Under each foot of a walking frame, a film with seven force sensors lies in a pocket of a 1 mm rubber rim. I need the layer between that rim and the 3 mm rubber outsole. It passes the floor's push to the film and softens the step.

Measure from the point below the ankle, on the foot's centreline. Rim and outsole are 126 mm wide. They reach 80 mm back, with 50 mm corner radii, and about 137 mm forward along the sole, with 30 mm radii. From 62 mm forward the toe turns up by 10 degrees; the rim's underside bends there at a radius of 109 mm.

The worst load is one foot carrying wearer and frame, about 1,240 N. Indoor floors, 80 a year, and one shape should serve left and right.

The layer must yield enough to even out small bumps, but not so much that the sensors lose the load's place. A firm closed-cell foam, EVA, does that.

On a flat floor the turned-up toe carries nothing. On the flat part of the sole the load is 1,240 N / 16,800 mm² = 0.07 MPa; a heel strike puts several times that on a small area, which is why the foam is firm. It is 4 mm thick, which keeps the foot low.

The outline follows rim and outsole exactly, so the glue reaches the edge all round and no lip catches. It is symmetrical about the centreline, so one cutting shape serves both feet. The foam is cut flat from sheet and formed to the 10 degree toe before it is bonded.

CAD program (FreeCAD, mm):

```python
"""Midsole. The origin is below the ankle on the foot's centreline, on top of the 8 mm footplate and so 9 mm above the foam's top face; y points back, z up."""

import math
import FreeCAD as App
import Part
from FreeCAD import Vector

FOOT_W, HEEL, TOE, HEEL_R, TOE_R, PLATE_T = 126, 80, 135, 50, 30, 8
TOE_BREAK, TOE_BEND, TOE_BEND_R = 62, 10, 100
FILM_T = 1
MIDSOLE_T = 4


def round_end(plate, y, radius):
    """Round the two upright corners of a plate's end at y."""
    edges = [e for e in plate.Edges
             if abs(e.CenterOfMass.y - y) < 1e-4 and abs(e.Length - MIDSOLE_T) < 1e-4]
    return plate.makeFillet(radius, edges)


TOE_L = TOE - TOE_BREAK - math.radians(TOE_BEND) * TOE_BEND_R
top = -PLATE_T - FILM_T
bottom = top - MIDSOLE_T

half = FOOT_W / 2
bend_centre, bend_axis = Vector(0, -TOE_BREAK, TOE_BEND_R), Vector(-1, 0, 0)

heel = Part.makeBox(FOOT_W, HEEL + TOE_BREAK, MIDSOLE_T, Vector(-half, -TOE_BREAK, bottom))
heel = round_end(heel, HEEL, HEEL_R)

section = Part.Face(Part.makePolygon([
    Vector(-half, -TOE_BREAK, bottom),
    Vector(half, -TOE_BREAK, bottom),
    Vector(half, -TOE_BREAK, top),
    Vector(-half, -TOE_BREAK, top),
    Vector(-half, -TOE_BREAK, bottom),
]))
bend = section.revolve(bend_centre, bend_axis, TOE_BEND)

toe = Part.makeBox(FOOT_W, TOE_L, MIDSOLE_T, Vector(-half, -TOE_BREAK - TOE_L, bottom))
toe = round_end(toe, -TOE_BREAK - TOE_L, TOE_R)
toe = toe.rotated(bend_centre, bend_axis, TOE_BEND)

result = heel.multiFuse([bend, toe]).removeSplitter()
Part.show(result)
```
